Water and stone slurry fall through the table of a cutting machine and must run to one drain. The datum is the middle of the tank.
- The floor closes the space between side walls 3,510 mm apart (x) and girders 1,734 mm apart (y), and is welded to them watertight.
- It is laid tilted by 0.5° toward +x.
- A drain pipe of 52 mm bore is welded below it at x = 1,680, y = -160.
- Two cross members, square steel tubes 100 x 100 x 4 mm, lie beneath at x = ±675. Above each, a 40 x 20 mm post stands on the floor near y = 40 and brings down up to 6 kN from a table bearer 60 mm wide along y = 0.
- Settled sludge is shovelled out by hand.
- One per machine, 60 a year.

A flat floor would leave sludge along both girders. I fold the sheet into a shallow valley: a level trough 500 mm wide, with sides that rise 45 mm over 617 mm, about 4°. The trough leaves 220 mm on either side of the bearer, enough for a shovel, and the tilt then leads the water toward the drain.

The level trough also lies flat on the cross members. The posts press straight through the sheet into them, at 6 kN / 800 mm² = 7.5 MPa. They stand between the tubes' side walls, so sheet and tube wall dip a little together. By yield lines round a post, the 4 mm S235 wall alone carries 235 x 4² / 0.6 x (2 x 0.2 + 4 x √0.6) = 22 kN before it caves in, over three times the load.

It is one piece of 3 mm S235, laser-cut with its 52 mm drain hole and creased twice on the brake. The creases are soft, with a 100 mm radius, so sludge finds no corner. A joint in the middle would be one more seam to keep tight. It is seal-welded all round and painted with the frame.

CAD program (FreeCAD, mm):

```python
"""Tank floor. Its trough is wide enough for a shovel on either side of the bearer."""

import math

import FreeCAD as App
import Part
from FreeCAD import Vector

BED_X, BED_D, PLATE = 1955, 2050, 8
WALL_W = 200
TANK_X = BED_X - WALL_W
WALL_L = BED_D - 2 * PLATE
GIRDER_W = 150
TANK_D = WALL_L - 2 * GIRDER_W
TANK_T = 3
TANK_R = 100
TANK_FALL = 45
TROUGH_W = 500
DRAIN_AT = (1680, -160)
DRAIN_HOLE = 52


def beside(points, gap):
    """The line that runs gap to the left of a line."""
    runs = [(b - a).normalize() for a, b in zip(points, points[1:])]
    lefts = [Vector(0, -run.z, run.y) for run in runs]
    mitres = [(a + b) * (1 / (1 + a.dot(b))) for a, b in zip(lefts[:1] + lefts, lefts + lefts[-1:])]
    return [p + m * gap for p, m in zip(points, mitres)]


def rounded(points, radii):
    """The edges of a line through the points, with an arc at each corner."""
    edges, start = [], points[0]
    for a, p, b, r in zip(points, points[1:], points[2:], radii):
        back, on = (a - p).normalize(), (b - p).normalize()
        turn = (p - a).getAngle(b - p) / 2
        first = p + back * (r * math.tan(turn))
        middle = p + (back + on).normalize() * (r / math.cos(turn) - r)
        last = p + on * (r * math.tan(turn))
        edges += [Part.makeLine(start, first), Part.Arc(first, middle, last).toShape()]
        start = last
    return edges + [Part.makeLine(start, points[-1])]


def folded(points, t, radius):
    """Section of a bent sheet: one face follows the points, and the metal lies to their left."""
    other = beside(points, t)
    lefts = [(b - a).cross(c - b).x > 0 for a, b, c in zip(points, points[1:], points[2:])]
    edges = rounded(points, [radius + t * left for left in lefts])
    edges.append(Part.makeLine(points[-1], other[-1]))
    edges += rounded(other[::-1], [radius + t * (not left) for left in lefts[::-1]])
    edges.append(Part.makeLine(other[0], points[0]))
    return Part.Face(Part.Wire(edges))


edge = TANK_D / 2
half = TANK_X - 0.15
section = folded([
    Vector(-half, -edge, TANK_FALL),
    Vector(-half, -TROUGH_W / 2, 0),
    Vector(-half, TROUGH_W / 2, 0),
    Vector(-half, edge, TANK_FALL),
], TANK_T, TANK_R)
floor = section.extrude(Vector(2 * half, 0, 0))

drain = Part.makeCylinder(DRAIN_HOLE / 2, TANK_T + 2, Vector(*DRAIN_AT, -1))
floor = floor.cut(drain)

result = floor
Part.show(result)
```
